This screw clamps one wire in a terminal bar.

- The bar is 12.5 mm high. The wire lies in a cross hole of 6.1 mm, centred 4.5 mm above the underside; the screw's M6 × 1 thread runs from the bar's top into that hole.
- Wires range from 14 AWG, 1.6 mm thick, to 4 AWG.
- Terminals are 7.8 mm apart.
- Other wires cross 10 mm above the bar, also while the screw is backed off by 5 mm.
- Tightened with 4 N m. Electricians carry flat blades and No. 2 square bits.
- Dry indoor air.
- 880,000 a year.

At nearly a million a year the screw is cold headed from mild steel, its thread rolled, and zinc plated. Nothing is turned.

The head is 7.2 mm across, which leaves 0.6 mm to the next one, and 2.5 mm high. Backed off by 5 mm it reaches 7.5 mm above the bar, under the crossing wires. The point then still stands 1.55 mm in the hole and leaves 4.55 mm, too little for a 4 AWG wire, which is 5.2 mm thick when solid and about 5.9 mm when stranded. For that wire the screw is backed off by 6.6 mm, which clears the whole hole. The head then reaches 9.1 mm, still 0.9 mm under the crossing wires, and more than one turn of thread still holds in the bar. It has a slot 1.2 mm wide and a square socket of 2.9 mm, so either tool fits.

The shank is 11.5 mm long and ends in a plain point, 4 mm across and 2.5 mm long, which presses on the wire without a thread to cut it. The point can go down to 0.75 mm above the lowest part of the round hole, less than half the thickness of the thinnest wire. The head is then still 1.2 mm clear of the bar, so it never stops the screw before the wire is tight.

CAD program (FreeCAD, mm):

```python
"""Neutral screw. Takes a flat blade or a square bit."""

import FreeCAD as App
import Part
from FreeCAD import Vector

WIRE_SCREW_D = 6
WIRE_SCREW_L = 11.5
WIRE_HEAD_D = 7.2
WIRE_HEAD_H = 2.5
WIRE_POINT_D, WIRE_POINT_L = 4, 2.5
WIRE_HEAD_R, WIRE_SLOT, WIRE_SOCKET = 0.8, (1.2, 1.3), (2.9, 2.3)  # across, deep; for a No. 2 square bit

chamfer = (WIRE_SCREW_D - WIRE_POINT_D) / 2
shoulder_z = WIRE_POINT_L - WIRE_SCREW_L

point = Part.makeCylinder(WIRE_POINT_D / 2, WIRE_POINT_L, Vector(0, 0, -WIRE_SCREW_L))
shoulder = Part.makeCone(WIRE_POINT_D / 2, WIRE_SCREW_D / 2, chamfer, Vector(0, 0, shoulder_z))
shank = Part.makeCylinder(WIRE_SCREW_D / 2, -shoulder_z - chamfer, Vector(0, 0, shoulder_z + chamfer))

head = Part.makeCylinder(WIRE_HEAD_D / 2, WIRE_HEAD_H)
rim = [e for e in head.Edges if e.BoundBox.ZMin > WIRE_HEAD_H / 2]
head = head.makeFillet(WIRE_HEAD_R, rim)

screw = point.multiFuse([shoulder, shank, head]).removeSplitter()

# the slot runs out past the head on both sides
slot_l = WIRE_HEAD_D + 2
across, deep = WIRE_SLOT
slot = Part.makeBox(slot_l, across, deep, Vector(-slot_l / 2, -across / 2, WIRE_HEAD_H - deep))
across, deep = WIRE_SOCKET
socket = Part.makeBox(across, across, deep, Vector(-across / 2, -across / 2, WIRE_HEAD_H - deep))

result = screw.cut(slot).cut(socket).removeSplitter()
Part.show(result)
```
